In our outdoor meter box the neutral terminal must be joined to the bar that holds the earth wires. We need the conductor between them. All positions are in mm from the meter's axis, seen from the front.

- Neutral terminal, aluminium: its foot stands on the conductor, from 17.4 left to 23.6 right and 30 up and down. M5 screws at 18.3 right, 18 up and 18 down.
- Earth bar, aluminium: 62 x 11.1, lying level, centred 80 left and 100 down, also on top of the conductor. M5 screws 25 to each side of its middle.
- Both places are raised steel pads at the same level. The sheet between them lies 6 lower.
- Insulating blocks stand 24.1 to the left and right.
- A conduit fitting 90 across is centred 125.7 below the axis. Leave it free.

The supply can deliver a 10 kA fault. Damp air, no direct rain. Yearly need: 100,000.

Both pads are at one level, so the conductor can stay flat and bridge the lower sheet between them. It is one blank, stamped from 2.28 mm 6061-T6 and tinned. Neutral and earth bar are aluminium too, which avoids a copper joint in damp air.

Under the neutral it spreads to 41 x 60, the full size of the foot, so the terminal stands flat when its cables are tightened. The right edge keeps 0.5 from the block. Under the earth bar it is 66 x 16, a little larger than the bar.

Between the two it is 16 wide, or 16 x 2.28 = 36 mm². Whether that stands the fault until the supply clears is to be tested.

The route runs 52 down, then at 45° to the bar's level. A square corner would cross the conduit fitting; the diagonal passes it with about 1.9 to spare. Four 5.5 holes let the neighbours' own M5 screws clamp the strap, so it needs none of its own.

The model, in CadQuery:

```python
"""Ground strap. About the meter's axis. It lies under the neutral's foot and under the ground bar."""

import math

import cadquery as cq

M5_CLEAR = 5.5
CHANNEL_W = 17.8
CHANNEL_WALL = 4.5
NEUTRAL_X = -4
NEUTRAL_L = 60
FOOT_END = 23.6
BOND_X = 18.3
BOND_AT = 18
STRAP_T, STRAP_W, STRAP_KNEE = 2.28, 16, -52  # 36 mm2 from the neutral to the ground bar
GROUND_AT, GROUND_FIX = (-80, -100), 25  # from the meter's axis, clear of lugs and conduit fittings; to each screw
GROUND_L = 62
GROUND_PAD = (GROUND_L + 4, STRAP_W, 3)

NEUTRAL_SCREWS = [(BOND_X, s * BOND_AT) for s in (1, -1)]
BAR_SCREWS = [(GROUND_AT[0] + s * GROUND_FIX, GROUND_AT[1]) for s in (1, -1)]
FOOT_START = NEUTRAL_X - CHANNEL_W / 2 - CHANNEL_WALL

x, y = GROUND_AT
half = STRAP_W / 2
miter = half * math.tan(math.radians(22.5))  # shift of the edges' corners at each 45 degree bend
bend_x = NEUTRAL_X + y - STRAP_KNEE
inside_r = STRAP_W / 4

strip = (
    cq.Workplane("XY")
    .polyline([
        (NEUTRAL_X - half, 0),
        (NEUTRAL_X - half, STRAP_KNEE + miter),
        (bend_x - miter, y + half),
        (x, y + half),
        (x, y - half),
        (bend_x + miter, y - half),
        (NEUTRAL_X + half, STRAP_KNEE - miter),
        (NEUTRAL_X + half, 0),
    ])
    .close()
    .extrude(STRAP_T)
    .edges("|Z").edges(">>(1,-1,0)[-2]").fillet(inside_r)
    .edges("|Z").edges(">>(1,-1,0)").fillet(inside_r + STRAP_W)
)

foot = (
    cq.Workplane("XY", origin=(FOOT_START, 0, 0))
    .box(FOOT_END - FOOT_START, NEUTRAL_L, STRAP_T, centered=(False, True, False))
    .edges("|Z").fillet(2)
)

pad_l, pad_w, pad_r = GROUND_PAD
pad = (
    cq.Workplane("XY", origin=(x, y, 0))
    .box(pad_l, pad_w, STRAP_T, centered=(True, True, False))
    .edges("|Z").fillet(pad_r)
)

screws = (
    cq.Workplane("XY")
    .pushPoints(NEUTRAL_SCREWS + BAR_SCREWS)
    .circle(M5_CLEAR / 2)
    .extrude(STRAP_T)
)

result = strip.union(foot).union(pad).cut(screws)
```
